Sunglasses are held on the head by two side arms; this is the left one.

Datum: middle of the inner edge of its front end; x outward, y rearward, z up, in mm. The head's centre plane is at x −68.5.

- It stops, fully open, against a flat face at y 0, x 0 to 3.5, z ±6.
- Hinge: upright pivot at x −0.5, y 2.5. Barrels 3 across, z −2.7 to 1.4. The screw, head 2 across, is driven from above.
- The arm's bought metal hinge leaf is 1.2 thick: x −0.5 to 2.5 back to y 10, then x 1 to 2.5 back to y 14. It has two 1.2 holes at x 1.2, y 5.5 and 8.
- Heads are 140 to 150 wide at y 90, where the press may reach 2 N. Frame and hinge yield 6.5 mm per newton there.
- The ear's top is near y 85.
- 5 N sideways at the tip must do no damage.
- Folded, it must not reach past y 142 as measured open.
- Hot cars, 80 °C. Yearly need: 100,000.

The arm is a long leaf spring that has to survive a hot car, so it is polycarbonate, injection moulded over the hinge leaf. Plastic fills the leaf's two holes and locks it in.

From above it runs straight for 15 mm, then curves inward at a 400 mm radius. At y 90 it has come in 7 mm, so a 150 mm head pushes it out by nearly 14 mm. The arm bends 3 to 4 mm per newton; with the frame's 6.5 that makes about 10, and a press of about 1.4 N.

It is 3.5 mm thick. The height falls from 12 mm at the root to 4.6 mm at y 72, where 5 N at the tip gives about 39 MPa against a yield of 62. Behind y 85 it turns down round the ear, and ends near y 131 in a wider tip with 3 mm corners.

A recess in the root clears the barrels by 0.2 mm, and a flute above it lets the screw and driver in. Long edges are rounded, 1.5 mm outside and 1 mm inside.

The part in FreeCAD (millimetres):

```python
"""Left temple."""

import math
import FreeCAD as App
import Part
from FreeCAD import Vector

ROOT_HIGH = 12
TEMPLE_THICK = 3.5
TEMPLE_TOP = [(0, ROOT_HIGH / 2), (42, 4), (72, 2.3), (87, -1), (105, -9.5), (133, -25.5)]
TEMPLE_BOTTOM = [(0, -ROOT_HIGH / 2), (42, -4), (72, -2.3), (85, -5), (101, -13), (128, -31.5)]
OUTER_R, INNER_R, TIP_R = 1.5, 1, 3  # edges, and the corners of the tip
RECESS_PLAY = 0.2  # round the barrels, and in the flute above them for the screw and its driver
STRAIGHT, SWEEP_R, SWEEP = 15, 400, 20  # seen from above it runs straight, then curves in toward the head
PIVOT_IN, PIVOT_BACK = 0.5, 2.5  # from the temple's inner face and from its butt
BARREL = 3
LEAF_THICK = 1.2
TOP_EAR = 0.8
TAPPED_EAR = 2.1
TANG_LONG, TOE_WIDE, TOE_LONG, LEAF_R = 7.5, 1.5, 4, 0.6  # the leaf's anchor
KEY_D, KEY_X, KEY_YS = 1.2, 1.7, (3, 5.5)  # holes in the tang, which the plastic runs through
CLEAR = 1.45
HEAD = 2
FORK_TOP, FORK_BOTTOM = LEAF_THICK / 2 + TOP_EAR, -LEAF_THICK / 2 - TAPPED_EAR


def temple_band(inner, outer):
    """All that lies between two distances from the temple's inner face."""

    def on_arc(x, angle):
        a = math.radians(angle)
        return Vector(-SWEEP_R + (SWEEP_R + x) * math.cos(a), STRAIGHT + (SWEEP_R + x) * math.sin(a), -50)

    inner_arc = Part.Arc(on_arc(inner, 0), on_arc(inner, SWEEP / 2), on_arc(inner, SWEEP))
    outer_arc = Part.Arc(on_arc(outer, SWEEP), on_arc(outer, SWEEP / 2), on_arc(outer, 0))
    butt = Part.makePolygon(
        [on_arc(outer, 0), Vector(outer, -20, -50), Vector(inner, -20, -50), on_arc(inner, 0)]
    )
    end = Part.LineSegment(on_arc(inner, SWEEP), on_arc(outer, SWEEP))
    wire = Part.Wire([inner_arc.toShape(), end.toShape(), outer_arc.toShape()] + butt.Edges)
    return Part.Face(wire).extrude(Vector(0, 0, 100))


def make_temple_left():
    top = [Vector(-30, y, z) for y, z in TEMPLE_TOP]
    bottom = [Vector(-30, y, z) for y, z in reversed(TEMPLE_BOTTOM)]
    top_curve = Part.BSplineCurve()
    top_curve.interpolate(top)
    bottom_curve = Part.BSplineCurve()
    bottom_curve.interpolate(bottom)
    outline = Part.Wire([
        top_curve.toShape(),
        Part.LineSegment(top[-1], bottom[0]).toShape(),
        bottom_curve.toShape(),
        Part.LineSegment(bottom[-1], top[0]).toShape(),
    ])
    temple = Part.Face(outline).extrude(Vector(60, 0, 0))
    tip = [e for e in temple.Edges if e.BoundBox.XLength > 0.01 and e.BoundBox.YMin > 0.01]
    temple = temple.makeFillet(TIP_R, tip).common(temple_band(0, TEMPLE_THICK))

    for way, radius in ((1, OUTER_R), (-1, INNER_R)):
        edges = []
        for face in temple.Faces:
            u0, u1, v0, v1 = face.ParameterRange
            if face.normalAt((u0 + u1) / 2, (v0 + v1) / 2).x * way > 0.8:
                edges += [e for e in face.Edges if e.BoundBox.YLength > 0.01]
        temple = temple.makeFillet(radius, edges)

    r = BARREL / 2 + RECESS_PLAY
    low, high = FORK_BOTTOM - RECESS_PLAY, FORK_TOP - FORK_BOTTOM + 2 * RECESS_PLAY
    barrels = Part.makeBox(2 * r, 2 * PIVOT_BACK, high, Vector(-PIVOT_IN - r, -PIVOT_BACK, low)).fuse(
        Part.makeCylinder(r, high, Vector(-PIVOT_IN, PIVOT_BACK, low))
    )
    flute = Part.makeCylinder(HEAD / 2 + RECESS_PLAY, ROOT_HIGH, Vector(-PIVOT_IN, PIVOT_BACK, 0))
    leaf = make_leaf().translated(Vector(-PIVOT_IN, PIVOT_BACK, 0))
    return temple.cut(barrels).cut(flute).cut(leaf).removeSplitter()


def make_leaf():
    """One barrel on a wide, pierced tang that shows on the temple's inner face, and a toe that is buried in it."""
    r, far = BARREL / 2, PIVOT_IN + (TEMPLE_THICK + TOE_WIDE) / 2
    near, end = far - TOE_WIDE, TANG_LONG + TOE_LONG
    z = -LEAF_THICK / 2
    points = [
        Vector(0, -r, z),
        Vector(far, -r, z),
        Vector(far, end, z),
        Vector(near, end, z),
        Vector(near, TANG_LONG, z),
        Vector(0, TANG_LONG, z),
        Vector(0, r, z),
    ]
    barrel = Part.Arc(points[-1], Vector(-r, 0, z), points[0])
    outline = Part.Wire(Part.makePolygon(points).Edges + [barrel.toShape()])
    leaf = Part.Face(outline).extrude(Vector(0, 0, LEAF_THICK))
    corners = [
        e
        for e in leaf.Edges
        if e.BoundBox.ZLength > 0.01 and (e.CenterOfMass.x > 0.01 or e.CenterOfMass.y > r + 0.01)
    ]
    leaf = leaf.makeFillet(LEAF_R, corners)
    leaf = leaf.cut(Part.makeCylinder(CLEAR / 2, LEAF_THICK + 2, Vector(0, 0, z - 1)))
    for y in KEY_YS:
        leaf = leaf.cut(Part.makeCylinder(KEY_D / 2, LEAF_THICK + 2, Vector(KEY_X, y, z - 1)))
    return leaf


result = make_temple_left()
Part.show(result)
```
